On the end of a vise screw is a 19 mm hexagon, 26 mm long. This part slips over it by hand, carries a folding handle bar, and passes on 97 Nm.

The bar's eye is 13.85 mm thick with a round end of 16 mm radius, and its sides narrow by 7 degrees each towards the bar. It hinges on a bought 8 × 35 mm pin, square to the screw's axis, which must stay tight in your part while the bar turns on it. Measured from straight out, the bar has to fold 102 degrees to either side, and stop there against your part.

Keep the hinge within 45 mm of the socket's mouth, as it hangs beyond the table. Hands, coolant and the odd drop on the floor are normal. One per vise, 3,000 a year.

I turn it from C45 bar, broach the hexagon and mill the fork, then zinc plate it against coolant. The hexagon is 19.2 mm across flats, 0.2 mm loose so it slips on, and 17 mm deep. A 19.5 mm pilot hole, 20 mm deep, gives the broach's chips somewhere to go.

The fork's root has to lie beyond that hole and also stop the bar. With the pin 41 mm from the mouth, a flat root 23.3 mm from the mouth catches the eye's tapered side at 102 degrees. That leaves 3.3 mm of metal behind the pilot hole.

The fork is 38 mm across with a 14 mm gap, so each cheek is 12 mm thick. The eye has only 0.15 mm of play, so the cheeks carry the torque before the pin does. The pin holes are reamed in line, 0.03 mm under the pin.

The part in build123d (millimetres):

```python
"""Handle socket."""

from math import acos, atan2, cos, hypot, radians, sin
from build123d import *

HEX_AF = 19
RING_D, RING_L, WAIST_D, WAIST_L, FORK_D, FORK_END_R, FORK_GAP = 35, 10, 32, 3, 38, 15, 14
HEX_PLAY, HEX_DEPTH, PILOT_D, PILOT_DEPTH = 0.2, 17, 19.5, 20  # the flat pilot hole stops short of the fork
PIN_AT = 41
PIN_D = 8
PIN_GRIP = 0.03
EYE_R = 16
EYE_TAPER = 7
HANDLE_FOLD = 12
FORK_ROOT = PIN_AT - (EYE_R + FORK_D / 2 * sin(radians(HANDLE_FOLD - EYE_TAPER))) / cos(radians(HANDLE_FOLD - EYE_TAPER))  # stops the bar
UP = (Align.CENTER, Align.CENTER, Align.MIN)


def turned(outline, axis=Axis.Z):
    """A solid of revolution from (radius, place along the axis) corners."""
    with BuildPart() as solid:
        with BuildSketch(Plane.XZ):
            Polygon(*[p if axis == Axis.Z else p[::-1] for p in outline], align=None)
        revolve(axis=axis)
    return solid.part


def socket_outline():
    ring, waist, fork = RING_D / 2, WAIST_D / 2, FORK_D / 2
    return [(ring - 1, 0), (ring, 1), (ring, RING_L), (waist, RING_L), (waist, RING_L + WAIST_L), (ring, RING_L + WAIST_L), (fork, RING_L + WAIST_L + fork - ring), (fork, PIN_AT)]


def fork_lean():
    """Where a cheek's straight side meets its round end: the angle about the pin, from the mouth."""
    return atan2(FORK_D / 2, PIN_AT - FORK_ROOT) + acos(FORK_END_R / hypot(FORK_D / 2, PIN_AT - FORK_ROOT))


def fork_plan():
    """The fork as seen along its pin."""
    with BuildSketch() as plan:
        Rectangle(FORK_D, FORK_ROOT, align=(Align.CENTER, Align.MIN))
        x, y = FORK_END_R * sin(fork_lean()), PIN_AT - FORK_END_R * cos(fork_lean())
        Polygon((-FORK_D / 2, FORK_ROOT), (FORK_D / 2, FORK_ROOT), (x, y), (-x, y), align=None)
        with Locations((0, PIN_AT)):
            Circle(FORK_END_R)
    return plan.sketch


with BuildPart() as socket:
    add(turned([(0, 0), *socket_outline(), (0, PIN_AT)]))
    with Locations((0, 0, PIN_AT)):
        Sphere(FORK_D / 2, arc_size1=0, align=UP)
    extrude(Plane.XZ * fork_plan(), FORK_D, both=True, mode=Mode.INTERSECT)
    with Locations((0, 0, FORK_ROOT)):
        Box(FORK_D + 2, FORK_GAP, 2 * PIN_AT, align=UP, mode=Mode.SUBTRACT)
    with Locations(Location((0, 0, PIN_AT), (90, 0, 0))):
        Hole((PIN_D - PIN_GRIP) / 2)
    Cylinder(PILOT_D / 2, PILOT_DEPTH, align=UP, mode=Mode.SUBTRACT)
    with BuildSketch():
        RegularPolygon((HEX_AF + HEX_PLAY) / 2, 6, major_radius=False)
    extrude(amount=HEX_DEPTH, mode=Mode.SUBTRACT)

result = socket.part
```
